The drone's fin is a hollow, fixed surface on top of the round tail cone. Design its left side.

Datum: the fin's rear foot on the cone, with x forward and z up.
- The foot line runs along the cone from x = 0 to 484 and rises by 23 mm on the way. The cone's radius there grows from about 24 to 63 mm. A separate fairing covers this seam.
- The trailing edge leans forward by 11.5° and ends 313 mm up. The leading edge sweeps back at 48° from the vertical.
- Inside are two upright plywood posts at x = 134 and 237, three ribs and a leading edge strip, all bonded to the skin. The right side is bonded to it along the edges.
- A 2 mm whip aerial comes out of the top edge at x = 134.
- Side load in a gust: about 50 N.

A gram saved here saves about two and a half in nose ballast. 300 a year.

The posts carry the 50 N side load into the cone, so this skin can be as light as forming allows: 0.45 mm ASA, painted against the weather along with the rest of the tail.

I vacuum-form it in a hollow tool. That makes the outside the accurate face. The inside varies with the sheet's thickness, and a slightly thicker glue line on posts and ribs takes that up.

The router does the fitting. The foot is cut to the curve where the fin meets the round cone. That curve is not straight: the fin is thicker in the middle than at its ends, and there its side meets the cone lower down. A gap of 0.1 mm is left for glue, and the fairing hides the seam.

The top rear corner is rounded by 12 mm, since a sharp one would catch and split. In the top edge a slot 3.2 mm wide lets the 2 mm aerial through with play. There are no other holes.

The model, in CadQuery:

```python
"""Left fin skin.

It is drawn in the fin's own frame, from the rear foot: x runs forward and 11.5 degrees downward, y up along the trailing edge, and z to the right.
"""

import math
import cadquery as cq

BOND = 0.1
PARTING = 0.08
DRAFT = 3
LEFT = 1
CONE = ((-1000, 90, -96, 86), (-1845, 21, 4, 46))
POST_X = -1678
TAIL_WALL = 0.45


class FIN:
    nose = 670
    lead = 59.5
    tail = 0
    trail = 0
    span = 319
    tip = 25
    setback = 16
    wall = TAIL_WALL
    above = 0.017
    below = 0.017
    plus = 2.5


FIN_AT = (-1812, 0, 48)
FIN_LEAN = 11.5
FIN_ROOT = -8
FIN_FOOT = -1322
TIP_CORNER = 12


def tan(degrees):
    return math.tan(math.radians(degrees))


def spread(first, last, count):
    return [first + (last - first) * k / count for k in range(count + 1)]


def cone_top(x, y=0.0):
    """Height of the tail cone's upper side at x, so far from the middle."""
    front, rear = CONE
    t = (x - front[0]) / (rear[0] - front[0])
    half, bottom, top = (a + (b - a) * t for a, b in zip(front[1:], rear[1:]))
    return (top + bottom) / 2 + ((top - bottom) / 2 - y * tan(DRAFT)) * math.sqrt(1 - (y / half) ** 2)


def plan(foil, y):
    """Nose, tail and the share of full thickness at y."""
    out = max(y - foil.span + foil.tip, 0) / foil.tip
    nose = foil.nose - y * tan(foil.lead) - foil.setback * (1 - math.sqrt(1 - (0.96 * out) ** 2))
    return nose, foil.tail + y * tan(foil.trail), 1 - 0.99 * out ** 5


def foil_height(foil, s, y, side):
    """Distance of the skin's inside from the chord plane, a share s of the chord behind the nose."""
    nose, tail, full = plan(foil, y)
    s = min(max(s, 0), 1)
    share = foil.above if side > 0 else foil.below
    naca = 2.969 * math.sqrt(s) - 1.26 * s - 3.516 * s ** 2 + 2.843 * s ** 3 - 1.036 * s ** 4
    return (share * (nose - tail) + foil.plus) * naca * full + PARTING


def inside(foil, x, y, side):
    nose, tail, _ = plan(foil, abs(y))
    return foil_height(foil, (nose - x) / (nose - tail), abs(y), side)


def foil_points(foil, y, side, out=0.0):
    """One side of the section at y from nose to tail, so far outside the skin's inside."""
    def at(t, y):
        nose, tail, _ = plan(foil, y)
        return cq.Vector(nose - t * t * (nose - tail), y, foil_height(foil, t * t, y, side))
    points = []
    for t in spread(0, 1, 20):
        normal = (at(t, y) - at(t, y - 0.01)).cross(at(min(t + 1e-4, 1), y) - at(max(t - 1e-4, 0), y)).normalized()
        way = cq.Vector(normal.x if t < 1 else 0, 0, normal.z if t > 0 else 0)
        p = at(t, y) + way * (out / way.dot(normal))
        points.append(cq.Vector(p.x, y, side * p.z))
    return points


def foil_stations(foil, root):
    """The spans of the straight part, and of the tip."""
    straight = foil.span - foil.tip
    return [root, straight], [straight + foil.tip * math.sin(math.radians(a)) / math.sin(math.radians(70)) for a in spread(0, 70, 12)]


def curve(points):
    return cq.Edge.makeSpline(points, parameters=list(range(len(points))))


def foil_section(foil, y, side):
    outer = foil_points(foil, y, side, foil.wall)
    inner = foil_points(foil, y, side)[::-1]
    return cq.Wire.assembleEdges([
        curve(outer),
        cq.Edge.makeLine(outer[-1], inner[0]),
        curve(inner),
        cq.Edge.makeLine(inner[-1], outer[0]),
    ])


def foil_skin(foil, side, root=0):
    straight, tip = (cq.Solid.makeLoft([foil_section(foil, y, side) for y in spans]) for spans in foil_stations(foil, root))
    return cq.Workplane(obj=straight).union(cq.Workplane(obj=tip), clean=False)


FIN_LOCAL = cq.Plane(
    origin=FIN_AT,
    xDir=(math.cos(math.radians(FIN_LEAN)), 0, -math.sin(math.radians(FIN_LEAN))),
    normal=(0, -1, 0),
)


def fin_point(x, z):
    p = FIN_LOCAL.toLocalCoords(cq.Vector(x, 0, z))
    return p.x, p.y


def fin_half(x, z):
    return inside(FIN, *fin_point(x, z), 1)


def fin_top(x):
    return FIN_AT[2] + min((FIN.span - (x - FIN_AT[0]) * math.sin(math.radians(FIN_LEAN))) / math.cos(math.radians(FIN_LEAN)),
                           (FIN.nose / math.cos(math.radians(FIN_LEAN)) - (x - FIN_AT[0]) * (1 + tan(FIN.lead) * tan(FIN_LEAN))) / (tan(FIN.lead) - tan(FIN_LEAN)))


def fin_keep():
    """What is left after routing. The root follows the tail cone; the whip aerial passes a notch in the top."""
    root = []
    for x in spread(FIN_AT[0] - 10, FIN_FOOT, 26):
        z = cone_top(x)
        for _ in range(3):
            z = cone_top(x, fin_half(x, z)) + BOND
        root.append(fin_point(x, z))

    # trailing edge and tip
    tail, end = FIN.tail + 0.3, FIN.span - 0.3
    keep = (
        cq.Workplane("XY")
        .polyline([(tail, FIN_ROOT - 20), (FIN.nose + 60, FIN_ROOT - 20), (FIN.nose + 60, end), (tail, end)])
        .close()
        .extrude(200, both=True)
        .edges("|Z and <X and >Y")
        .fillet(TIP_CORNER)
    )
    below = (
        cq.Workplane("XY")
        .spline(root, parameters=list(range(len(root))))
        .lineTo(FIN.nose + 40, root[-1][1])
        .lineTo(FIN.nose + 40, FIN_ROOT - 30)
        .lineTo(root[0][0], FIN_ROOT - 30)
        .close()
        .extrude(210, both=True)
    )
    notch = (
        cq.Workplane("XY")
        .pushPoints([fin_point(POST_X, fin_top(POST_X))])
        .slot2D(6 + 3.2, 3.2, 90 + FIN_LEAN)
        .extrude(210, both=True)
    )
    return keep.cut(below).cut(notch)


side = LEFT

result = foil_skin(FIN, -side, FIN_ROOT).intersect(fin_keep(), clean=False)
```
